Please design the tube that guards the cables where they pass down through a robot's hollow swivel drive. It turns with the upper side, up to 150° each way at 112°/s.

Measure from its seat, z downward. The seat is a recess of 98 mm, 4 deep, with six M6 threads and four 10 mm dowel holes on an 81 mm circle; the threads are 60° apart, starting at 0°, and the dowels are at 90, 150, 210 and 270°. A gear of 124 mm turns from z = 13 on. Gear and reducer leave a bore of 62 mm. A lip seal for a 60 mm shaft sits in the fixed base from z = 111 to 121 and keeps grease out of the cable room. The base's web ends at z = 153, and the tube must stay inside it.

The harness is 39 mm across, and a plastic bush with a 1.5 mm wall lines the lower mouth. Only seal drag and cable twist load it. One per robot, 150 a year.

The seal sets the outside at 60 mm and the harness sets the inside: 39 mm plus two bush walls is 42, so I bore 44. That leaves an 8 mm wall, far more than the load needs, and 1 mm all round to the gear.

The tight place is the flange. Screw heads of M6 are 6 mm high and the gear turns at z = 13. A 6 mm flange puts the heads' tops at 12, with 1 mm to spare.

I turn and bore it from heat-treated 42CrMo4 bar, which gives the lip a hard surface to run on, and grind the seal's land. The flange is 97.7 mm, loose in its recess, so the tube can be clocked true before its dowel holes are reamed together with the seat. A tube out of true would wobble under the lip.

At 150 mm long it passes the seal by 29 mm and ends 3 mm inside the web.

The lower end has to pass through the lip. With a plain 0.5 mm chamfer it would still be 59 mm across, so it could catch the lip and cut it. I taper that end from 60 down to 56 mm, at 20° to the axis and so 5.5 mm long, with its edges rounded to 1 mm. The full 60 mm still runs 23.5 mm past the seal.

CAD program (build123d, mm):

```python
"""Cable tube."""

import math
from typing import NamedTuple
from build123d import *

LOOSE = 0.3  # off a pilot that is dowelled
EDGE = 0.5  # lead-in
G14, G38, G12, G34 = 13.157, 16.662, 20.955, 26.441  # pipe threads to ISO 228
PITCH = {3: 0.5, 4: 0.7, 5: 0.8, 6: 1, 8: 1.25, 10: 1.5, 12: 1.75, 16: 2, G14: 1.337, G38: 1.337, G12: 1.814, G34: 1.814}
CLEARANCE = {3: 3.4, 4: 4.5, 5: 5.5, 6: 6.6, 8: 9, 10: 11, 12: 13.5}
COUNTERBORE = {3: 6, 4: 7.5, 5: 9.5, 6: 11, 8: 15, 10: 18, 12: 20}
PIVOT_BUSH = (60, 65, 20)


class Pivot(NamedTuple):
    """Sizes of a hollow pivot that has the same flange. The tube uses all but length, flats, throw, thread and nut."""
    d: float
    bore: float
    length: float
    flange: float
    flange_thick: float
    circle: float
    screw: int
    dowel: int
    dowel_angles: tuple
    flats: float
    throw: float
    thread: float
    nut: tuple  # diameter and height, DIN 981


MAIN_PIVOT = Pivot(PIVOT_BUSH[0], 44, 174, 98, 6, 81, 6, 10, (90, 150, 210, 270), 54, 70, 50, (70, 11))
CABLE_TUBE = 150
SEAL_LEAD = (56, 5.5, 1)  # the taper that opens the seal's lip: diameter at its end, length, rounding of its edges


class Holes(NamedTuple):
    """A pattern of holes that go into a face, against its normal."""
    face: Plane
    spots: list
    d: float
    depth: float
    kind: str = "drill"  # drill, ream or tap
    through: bool = True
    sink: tuple = ()  # counterbore: diameter, depth


def bolted(face, spots, size, depth, sink=0):
    return Holes(face, spots, CLEARANCE[size], depth, sink=(COUNTERBORE[size], sink) if sink else ())


def reamed(face, spots, d, depth, through=False):
    return Holes(face, spots, d, depth, "ream", through)


def above(z):
    return Plane.XY.offset(z)


def polar(radius, angle, centre=(0, 0)):
    return centre[0] + radius * math.cos(math.radians(angle)), centre[1] + radius * math.sin(math.radians(angle))


def bolt_circle(d, count, start=0, centre=(0, 0)):
    return [polar(d / 2, start + 360 * k / count, centre) for k in range(count)]


def pilot_drill(holes):
    """Diameter and full depth of the drill that opens these holes."""
    if holes.kind == "tap":
        core = holes.d - PITCH[holes.d]
        return round(core + 0.001, 1) if core < 13 else round(core * 2) / 2, holes.depth + 3 * PITCH[holes.d]
    return (round(holes.d - (0.2 if holes.d < 13 else 0.5), 1), holes.depth + 1) if holes.kind == "ream" else (holes.d, holes.depth)


def broken(outside, inside=(), edge=EDGE):
    """The half section (radius, z) of a turned piece, from its steps (diameter, z), with its square edges chamfered."""
    inside = inside or [(0, outside[0][1]), (0, outside[-1][1])]
    loop = [Vector(d / 2, z) for d, z, *_ in [*outside, *inside[::-1]]]
    points = []
    for before, here, after in zip(loop[-1:] + loop, loop, loop[1:] + loop[:1]):
        a, b = here - before, after - here
        if edge and here.X and a.normalized().cross(b.normalized()).Z > 0.95:  # the taper's end, at 0.94, is rounded instead
            size = min(edge, 0.45 * a.length, 0.45 * b.length)
            points += [here - a.normalized() * size, here + b.normalized() * size]
        else:
            points.append(here)
    return [(p.X, p.Y) for p in points]


def steps(start, *runs):
    """A stepped outline that begins at z = start; each run is a diameter and the z at which it ends."""
    ends = [start, *(z for _, z in runs)]
    return [(d, z) for (d, _), pair in zip(runs, zip(ends, ends[1:])) for z in pair]


def half_section(outside, inside=(), edge=EDGE):
    with BuildSketch(Plane.XZ) as section:
        Polygon(*broken(outside, inside, edge), align=None)
        for d, z, blend in (row for row in outside if len(row) == 3):
            fillet(section.vertices().sort_by_distance((d / 2, z))[0], blend)
    return section.sketch


def drill(*patterns):
    """Cuts hole patterns into the part that is being built."""
    for holes in patterns:
        d, depth = pilot_drill(holes)
        outline = steps(-holes.depth, *([(holes.d, -holes.sink[1]), (holes.sink[0], 0)] if holes.sink else [(holes.d, 0)]))
        if not holes.through:
            outline = [(0, -depth - 0.3 * d), *(steps(-depth, (d, -holes.depth)) if holes.kind != "drill" else []), *outline]
        with BuildPart() as tool:
            with BuildSketch(Plane.XZ):
                Polygon(*([(0, -holes.depth)] if holes.through else []), *((d / 2, z) for d, z in outline), (0, 0), align=None)
            revolve(axis=Axis.Z)
        with Locations(holes.face), Locations(*holes.spots):
            add(tool.part, mode=Mode.SUBTRACT)


def pivot_holes(pivot):
    return bolted(above(pivot.flange_thick), bolt_circle(pivot.circle, 6), pivot.screw, pivot.flange_thick)


def pivot_dowel_holes(pivot):
    return reamed(above(pivot.flange_thick), [polar(pivot.circle / 2, angle) for angle in pivot.dowel_angles], pivot.dowel, pivot.flange_thick, True)


CABLE_TUBE_SECTION = half_section([*steps(0, (MAIN_PIVOT.flange - LOOSE, MAIN_PIVOT.flange_thick)), (MAIN_PIVOT.d, MAIN_PIVOT.flange_thick),
                                   (MAIN_PIVOT.d, CABLE_TUBE - SEAL_LEAD[1], SEAL_LEAD[2]), (SEAL_LEAD[0], CABLE_TUBE, SEAL_LEAD[2])],
                                  steps(0, (MAIN_PIVOT.bore, CABLE_TUBE)))

with BuildPart() as tube:
    revolve(CABLE_TUBE_SECTION, Axis.Z)
    drill(pivot_holes(MAIN_PIVOT), pivot_dowel_holes(MAIN_PIVOT))

result = tube.part
```
